- This pin joins the rod end of a spring counterbalance to two lugs on a robot's link arm.
- Datum: the floor of a round recess in the outer lug, 62 mm across and 12 mm deep. The pin goes in from here.
- Going inward from the datum: outer lug 0 to 42 mm, gap 42 to 98 mm, inner lug 98 to 142 mm. Both lugs are bored 30 mm in line.
- The rod end fills the gap with its spacers; its eye is 24 mm wide, in the middle.
- Two M5 threads in the recess's floor lie on a 45 mm circle.
- The pull swings between 10 and 29 kN with every move of the arm. The rod end swivels; the pin must stay still.
- At assembly the springs are already compressed, and a spacer on the rod holds them until the pin is in.
- It must come out for service after years in place. Nothing may stand out of the recess.
- 1,500 a year.

Taken as a beam between the middles of its two seats, 97 mm apart, the pin sees 29 kN × (97/4 − 24/8) = 616 N m. That is about 230 MPa at 30 mm diameter, swinging with every move, so I turn it from 42CrMo4 bar and blacken it.

The shank is 29.97 mm, for a sliding fit in both bores, and 138 mm long. It fills the outer lug and 40 mm of the inner one.

A head of 60 x 10 mm lies 2 mm below the recess's edge. Two M5 screws sunk in it stop the pin from turning or creeping out. An M10 thread in the head's centre takes a puller, because a pin that has sat for years won't come out by hand. The springs pull at 10 kN or more wherever the arm stands, so the spacer that held them at assembly must be back on the rod, and carry that pull, before the pin is drawn. Without it the rod end leaps back as the pin leaves it. The arm must be slung or propped first as well: the springs help to carry it, and with the pin out only the shoulder motor's brake holds it up. The 1 mm chamfer at the tip helps it find the second lug.

The model, in CadQuery:

```python
"""Eye pin. z = 0 is the floor of the lug's recess and z points outward, so the shank lies at negative z.
LUG_OUTSIDE and LUG_INSIDE count from the robot's middle plane."""

import math
import cadquery as cq

PITCH = 1.5  # M10
CLEARANCE = 5.5  # M5
COUNTERBORE = 10
DRILL_POINT = math.tan(math.radians(20)) / 2  # length of a 140 degree point, in diameters

PIN_FIT = 0.03
EYE_BORE = 30
LUG_OUTSIDE = -322
LUG_INSIDE = -168

length = LUG_INSIDE - LUG_OUTSIDE - 16
shank = cq.Workplane("XY").circle((EYE_BORE - PIN_FIT) / 2).extrude(-length).faces("<Z").edges().chamfer(1)
head = cq.Workplane("XY").circle(60 / 2).extrude(10).edges("%CIRCLE").chamfer(1)

# A pin's head has sunk screws that keep it in, and a thread for the puller.
piece = (
    shank.union(head)
    .faces(">Z").workplane(origin=(0, 0, 0))
    .polarArray(45 / 2, 0, 360, 2)
    .cboreHole(CLEARANCE, COUNTERBORE, 5)
)

top = 10
floor = top - 18
drill = 10 - PITCH
end = floor - 2 * PITCH  # the drill goes deeper than the tap
puller_thread = (
    cq.Workplane("XZ")
    .polyline([
        (0, top),
        (10 / 2, top),
        (10 / 2, floor),
        (drill / 2, floor),
        (drill / 2, end),
        (0, end - drill * DRILL_POINT),
    ])
    .close()
    .revolve(360, (0, 0), (0, 1))
)

result = piece.cut(puller_thread)
```
